We need the small shaft that takes a belt pulley's torque into a strain wave gear in a robot's wrist. It turns at up to 4,600 rpm and carries 1.5 N m at worst. Quantity is 3,000 a year.

Datum is the inner face of the locating bearing; plus is into the gear.

- Locating bearing, 6 x 13 x 5 mm, from 0 to -5.
- Pulley, 6 mm bore, belt middle at -10.75, outer end at -15. Its hub bears on the bearing's inner ring.
- Wave generator, 6 mm bore, set screws at +9. Its back has a recess 19 mm across, with the floor at +1; the locating bearing reaches into it.
- Tip bearing, 5 x 13 x 4 mm, from +20 to +24. It sits in the gear's output and must not take thrust.

Pulley and wave generator each have two M3 set screws, 90 degrees apart. Nothing may be drilled at assembly, and both bearings slide on by hand.

The set screws bear on flats. Each hub gets two, 0.5 mm deep and 90 degrees apart. They are milled beforehand, and they also keep burrs off the running diameters.

A collar, 8 mm across and 1 mm long, fills the space between bearing and wave generator. The bearing's ring is held between it and the pulley's hub, and that alone fixes the shaft lengthwise. At the other end the shoulder of the 5 mm tip stops 0.3 mm short of its bearing, so heat or tolerance can't load it endways.

The material is C45, turned, with the bearing seats ground 0.01 mm under size for a sliding fit. Across the flats about 5.5 mm remains: 16 × 1,500 / (π × 5.5³) = 46 MPa in shear, which leaves plenty in this steel. The whole shaft is 39 mm long.

The part in build123d (millimetres):

```python
"""J5 input shaft. z = 0 is the gear's output face; the brief's datum lies at z = -27, and its plus is +z."""

import math
from typing import NamedTuple
from build123d import *

G1_8 = 9.73
PITCH = {3: 0.5, 4: 0.7, 5: 0.8, 6: 1, 8: 1.25, G1_8: 0.907, 10: 1.5, 12: 1, 50: 1}  # M12 and M50 are fine pitch
BEARINGS = {"695": (5, 13, 4), "686": (6, 13, 5), "6001": (12, 28, 8), "6002": (15, 32, 9), "6702": (15, 21, 4), "6804": (20, 32, 7), "6808": (40, 52, 7), "6710": (50, 62, 6), "6810": (50, 65, 7),
            "KA020": (50.8, 63.5, 6.35)}  # the last has four-point contact
LEAD_IN = 0.4
REAM_RELIEF = 0.6
EASY = 0.01
FLAT = 0.5  # depth of a shaft's flat


class Turned(NamedTuple):
    start: float
    outside: list  # (diameter, z of its end)
    inside: list = []
    lead_in: float = LEAD_IN
    ramp: int = -1  # the outside step that ends in a 30 degree cone, for a seal's lip to ride up


class Frame(NamedTuple):
    """A servo motor's flange size, and the slotted plate that it sits on."""
    side: float
    pilot: float
    bolts: float
    screw: int
    flange: float
    shaft: float
    shaft_length: float
    key: int
    belt: float  # from the flange to the middle of the belt
    rotor: float
    sockets: tuple  # face and half pitch of the two sockets
    plate: float
    ears: tuple  # half pitch of the plate's screws along and across the slots


FRAME_40 = Frame(40, 30, 46, 3, 5, 8, 13, 3, 8.75, 23, (12, 6), 3, (6.5, 27.5))


class CupGear(NamedTuple):
    """A strain wave cup set on its crossed roller bearing or its hub; the output face is z = 0 and all else lies below."""
    size: int
    ratio: int
    torque: int
    spline: tuple  # circular spline: diameter, width
    screws: tuple  # through bearing, spacer and spline: circle, count, size
    screw_lengths: tuple  # into the housing, and of the two that hold the stack together on the bench
    cup: float  # from the cup's boss to the spline
    boss: tuple  # diameter, thickness, bore
    boss_screws: tuple
    hub: tuple  # wave generator: diameter, length beyond the spline, bore
    bearing: tuple  # diameter, width
    output: float
    output_screws: tuple
    recess: tuple  # in the output face: diameter, depth
    grams: tuple  # spline, cup, wave generator, outer ring, inner ring

    @property
    def spline_z(self):
        return -self.bearing[1] - self.cup

    @property
    def seat_z(self):
        return self.spline_z - self.spline[1]


WRIST_GEAR = CupGear(17, 50, 16, (60, 8), (54, 16, 3), (16,), 16.5, (27.2, 3, 15), (21.5, 10, 3), (12, 0, 6), (54.5, 8), 42, (37, 12, 3), (0, 0), (70, 24, 56))
J5_GEAR = WRIST_GEAR._replace(bearing=(44, 4.5), output=44)  # on a plain hub, with no crossed roller bearing
CAM_DISH, CAM_HUB, END_FLOAT = (19, 3), 6, 0.3  # the wrist's wave generators: recess in the back, length of the hub; play of their shafts' tips
WRIST_MOTOR_Y = 38.5
J5_OUTPUT_Y = 9.5


def polygon(plane, points):
    return plane * Face(Wire.make_polygon(points))


def half_section(points):
    """A (radius, z) profile to revolve about Z."""
    return polygon(Plane.XZ, points)


def stepped(start, steps, sign, lead_in=LEAD_IN, ramp=-1):
    """Corners (radius, z) of a run of (diameter, end) steps; sign is 1 outside and -1 in a bore. Proud edges get a lead-in."""
    points, radii = [], [d / 2 for d, _ in steps]
    for k, (z0, z1) in enumerate(zip([start] + [z for _, z in steps], [z for _, z in steps])):
        r = radii[k]
        proud = [not 0 <= j < len(steps) or sign * (r - radii[j]) > lead_in + 0.2 for j in (k - 1, k + 1)]
        points += [(r - sign * lead_in, z0), (r, z0 + lead_in)] if proud[0] else [(r, z0)]
        if k == ramp:
            points += [(r, z1 - (r - radii[k + 1]) / math.tan(math.radians(30)))]
        else:
            points += [(r, z1 - lead_in), (r - sign * lead_in, z1)] if proud[1] else [(r, z1)]
    return points


def turned_section(shape):
    inside = stepped(shape.start, shape.inside, -1) if shape.inside else [(0, shape.start), (0, shape.outside[-1][1])]
    return half_section(stepped(shape.start, shape.outside, 1, shape.lead_in, shape.ramp) + inside[::-1])


def ream_drill(diameter):
    return round(diameter - 0.2, 1) if diameter < 13 else round(diameter) - 0.5


def cut_holes(*groups):
    """Cuts groups of holes out of the part that is being built."""
    cutters = []
    for holes in groups:
        r, depth = holes.d / 2, holes.depth
        wall = [(r + LEAD_IN, 0), (r, -LEAD_IN)] if holes.kind in ("bore", "ream") else [(r, 0)]
        wall += [(r, -depth)]
        if holes.kind in ("tap", "ream") and not holes.through:
            core, spare = (holes.d - PITCH[holes.d], 1.6 * PITCH[holes.d]) if holes.kind == "tap" else (ream_drill(holes.d), REAM_RELIEF)
            wall += [(core / 2, -depth), (core / 2, -depth - spare)]
        with BuildPart(mode=Mode.PRIVATE) as cutter:
            revolve(half_section([(0, 0), *wall, (0, wall[-1][1])]), Axis.Z)
        cutters += [cutter.part.moved(Plane(point, z_dir=holes.out).location) for point in holes.at]
    add(cutters, mode=Mode.SUBTRACT)


def turned(shape, *holes):
    with BuildPart() as piece:
        revolve(turned_section(shape), Axis.Z)
        if holes:
            cut_holes(*holes)
    return piece.part


def pilot_end(gear):
    """Where the pilot in a cup's bore ends."""
    return 0.5 - gear.bearing[1] - gear.boss[1]


HUB_FLAT = 5


def cam_screw_z(gear):
    return gear.spline_z + CAM_HUB / 2


def flatted_shaft(shape, flats, *holes, sides=2):
    """Flats are (start, end, diameter); they face +X, and with two sides also +Y."""
    with BuildPart() as piece:
        add(turned(shape, *holes))
        for z0, z1, d in flats:
            with Locations((0, 0, z0)), PolarLocations(d / 2 - FLAT, sides, angular_range=90 * sides):
                Box(2, d, z1 - z0, align=(Align.MIN, Align.CENTER, Align.MIN), mode=Mode.SUBTRACT)
    return piece.part


def wrist_shaft(gear, collar_end, end, hub):
    """Its turned shape and its flats. The bearing at the collar locates it; its tip floats in the output's bearing."""
    tip, cam = pilot_end(gear), cam_screw_z(gear)
    return (Turned(end, [(6 - EASY, collar_end), (8, gear.seat_z + CAM_DISH[1]), (6 - EASY, tip - END_FLOAT), (5 - EASY, tip + BEARINGS["695"][2])]),
            [(end, hub + HUB_FLAT / 2, 6), (cam - HUB_FLAT / 2, cam + HUB_FLAT / 2, 6)])


WRIST_BELT_Y = WRIST_MOTOR_Y + FRAME_40.belt
WRIST_SHAFT_Y = WRIST_MOTOR_Y + FRAME_40.shaft_length
J5_BOSS = CAM_DISH[1] - 1  # how far the locating bearing's housing reaches into the wave generator's recess
J5_SHAFT = wrist_shaft(J5_GEAR, J5_GEAR.seat_z + J5_BOSS, J5_OUTPUT_Y - WRIST_SHAFT_Y, J5_OUTPUT_Y - WRIST_BELT_Y)

result = flatted_shaft(*J5_SHAFT)
```
